- 8,000 a year of the structural centre of a robotic mower's drive wheel.
- Datum: the wheel's axis, and z outward from its inner face; mm.
- Axle: 12 across from a shoulder at z 12 to z 41.5, then an M8 thread with a 16 mm washer. A 5 × 28 slotted spring pin crosses it at z 17 and brings the torque; beyond the axle its ends spring open, to 5.6 at most. The wheel goes on over the pin from outside.
- Rubber tyre: bore radius 101 at z 2.5 and 100.5 at z 28, stretched on by 0.5. Ten grooves, 3.2 wide and about 3 deep, run from its inner edge. Its bead lies against the wheel's outer side at z 28, from radius 88.
- Wheel cover: five screws at radius 72.5, underside of its seats at z 36.5; central hole of radius 18.8.
- Bearing housing behind the wheel: up to z 9.5 within radius 16, and up to z 4 within radius 33.
- Loads: 8 N m; 350 N at the tread.
- Mud, water, sand.

Torque arrives at a thin pin near the axle and leaves at a rim of 101 mm radius, so the hub is the critical place. I mould the wheel in PA6-GF30, which is stiff and doesn't rust.

A slot 5.1 mm wide in the hub, open toward the inner face, is meant to drop over the pin. Ribs on both sides, about 5.5 mm apart, carry it on as a fork to the pin's ends. As drawn the wheel can jam on its way in: the pin starts to open where it leaves the axle, and its ends can be wider than the fork. The slot must be 5.8 mm wide and reach z 20.2 instead of 19.5; it then trims the ribs to the same width. That costs about 0.2 mm of play each way at the pin's ends. If the force spreads along the pin, about 10 mm from the axis, 8 N m gives 400 N a side, or about 10 MPa. If only the hub's 3 mm wall bears, it is about 35 MPa. Both figures count the pin's full 5 mm width, but the slot's sides are flat, so the round pin bears on a narrow strip and dents them. At 100 MPa, about the strength of damp PA6-GF30, 530 N a side on 3.1 mm of wall needs a strip 1.7 mm wide, and the pin sinks in by up to 0.15 mm to get it. The wheel still drives, but gains that much play at the pin. The cored bore is drilled to 12.1 mm so that it fits the axle over its length.

A 3 mm web ends at z 28, where the tyre's bead needs its seat. Ten ribs behind it, from a ring of 22 mm radius round the hub to the rim, carry the 350 N; the web and the fork join the ring to the hub. They start at z 13, clear of the bearing housing.

Ten keys on the rim enter the tyre's grooves, and an inner flange of 105 mm radius stops the tyre from creeping inward. Five bosses rise to z 36.5 for the cover's 3.5 mm screws.

The part in FreeCAD (millimetres):

```python
"""Wheel body."""

import math

import FreeCAD as App
import Part
from FreeCAD import Vector

WALL = 3
DRAFT, CORE_DRAFT = 1, 0.6  # on bosses, and on ribs, keys and cored holes
SIDES = (-1, 1)
RIM_R = 101
RIM_FLANGE_R = 105
WEB_Z = 28
RIM_KEYS = 10
FACE_WALL = 2.5
FACE_SCREW_R = 72.5
FACE_SEAT_Z = 39
SPOKES = 5
HUB_R, HUB_Z, HUB_FOOT_Z, HUB_BORE = 15.5, 41.5, 12, 12.1
CROSS_PIN_Z = 17
CROSS_PIN_D = 5
MID = (3.5, 13, 2.8, 3.9, 7)
ORIGIN, UP = Vector(0, 0, 0), Vector(0, 0, 1)


def lean(height, degrees=DRAFT):
    return height * math.tan(math.radians(degrees))


def polar(r, angles):
    return [(r * math.cos(math.radians(a)), r * math.sin(math.radians(a))) for a in angles]


def turned(*profile, seam=0):
    """A body of revolution about the Z axis, from (r, z) corners, with its seam at an angle."""
    points = [Vector(r, 0, z) for r, z in profile]
    outline = Part.makePolygon(points + points[:1])
    return Part.Face(outline).revolve(ORIGIN, UP, 360).rotated(ORIGIN, UP, seam)


def peg(d, tip, root, at=(0, 0), degrees=DRAFT):
    """A drafted round body, d across at its tip."""
    height = abs(root - tip)
    return Part.makeCone(d / 2, d / 2 + lean(height, degrees), height, Vector(*at, tip), Vector(0, 0, root - tip))


def pilot(screw, mouth, end, at=(0, 0)):
    """The cored hole in which a screw forms its thread."""
    return peg(screw[2] + 0.1 - 2 * lean(abs(end - mouth), CORE_DRAFT), end, mouth, at, CORE_DRAFT)


def rib(a, b, thick, tip, root, degrees=CORE_DRAFT):
    """A drafted wall from a to b in plan, so thick at its tip."""
    way = (Vector(*b, 0) - Vector(*a, 0)).normalize()
    side, wires = Vector(-way.y, way.x, 0), []
    for z in (tip, root):
        more = lean(abs(z - tip), degrees)
        p, q, half = Vector(*a, z) - way * more, Vector(*b, z) + way * more, thick / 2 + more
        corners = [p - side * half, q - side * half, q + side * half, p + side * half]
        wires.append(Part.makePolygon(corners + corners[:1]))
    return Part.makeLoft(wires, True, True)


def rim_keys():
    return [rib(*polar(RIM_R - 1, [a]), *polar(RIM_R + 2.5, [a]), 3, WEB_Z - 3, 2) for a in range(0, 360, 360 // RIM_KEYS)]


def pin_slot():
    return rib((-20, 0), (20, 0), CROSS_PIN_D + 0.1, CROSS_PIN_Z + CROSS_PIN_D / 2, HUB_FOOT_Z - 1)


under, seat = WEB_Z - WALL, FACE_SEAT_Z - FACE_WALL

# the seams of the hub and the ring lie inside the fork's walls
wheel = turned(
    (HUB_BORE / 2, HUB_Z), (HUB_BORE / 2, HUB_FOOT_Z), (9.1, HUB_FOOT_Z), (9.4, HUB_Z - WALL), (HUB_R - 2.9, HUB_Z - WALL), (HUB_R - 2.5, under),
    (RIM_R - WALL, under), (RIM_R - WALL + 0.6, 0), (RIM_FLANGE_R, 0), (RIM_FLANGE_R, 2.5), (RIM_R + 0.5, 2.5), (RIM_R, WEB_Z),
    (HUB_R + 0.3, WEB_Z), (HUB_R, HUB_Z - 1), (HUB_R - 1, HUB_Z), seam=21)
walls = [turned((21.2, HUB_FOOT_Z), (23.4, HUB_FOOT_Z), (23.6, under + 1), (21, under + 1), seam=11)]
walls += [rib(*polar(22, [a]), *polar(RIM_R - 1.5, [a]), 2, HUB_FOOT_Z + 1, under + 1) for a in range(0, 360, 180 // SPOKES)]
for side in SIDES:  # the cross pin's fork
    y = side * (CROSS_PIN_D / 2 + 1.6)
    walls += [rib((s * 7, y), (s * 21.5, y), 2.6, HUB_FOOT_Z, under + 1) for s in SIDES]
    walls += [rib((s * 7, y), (s * 13.2, y), 2.6, under, HUB_Z - 1) for s in SIDES]
wheel = wheel.fuse(walls).removeSplitter()
wheel = wheel.cut(pin_slot())

bosses, pilots = rim_keys(), []
at = (FACE_SCREW_R, 0)
for a in range(0, 360, 360 // SPOKES):
    bosses += [peg(MID[4], under - 2, under + 1, at).rotated(ORIGIN, UP, a), peg(MID[4], seat, WEB_Z - 1, at).rotated(ORIGIN, UP, a)]
    pilots.append(pilot(MID, seat, seat - 11.3, at).rotated(ORIGIN, UP, a))

result = wheel.fuse(bosses).cut(pilots).removeSplitter()
Part.show(result)
```
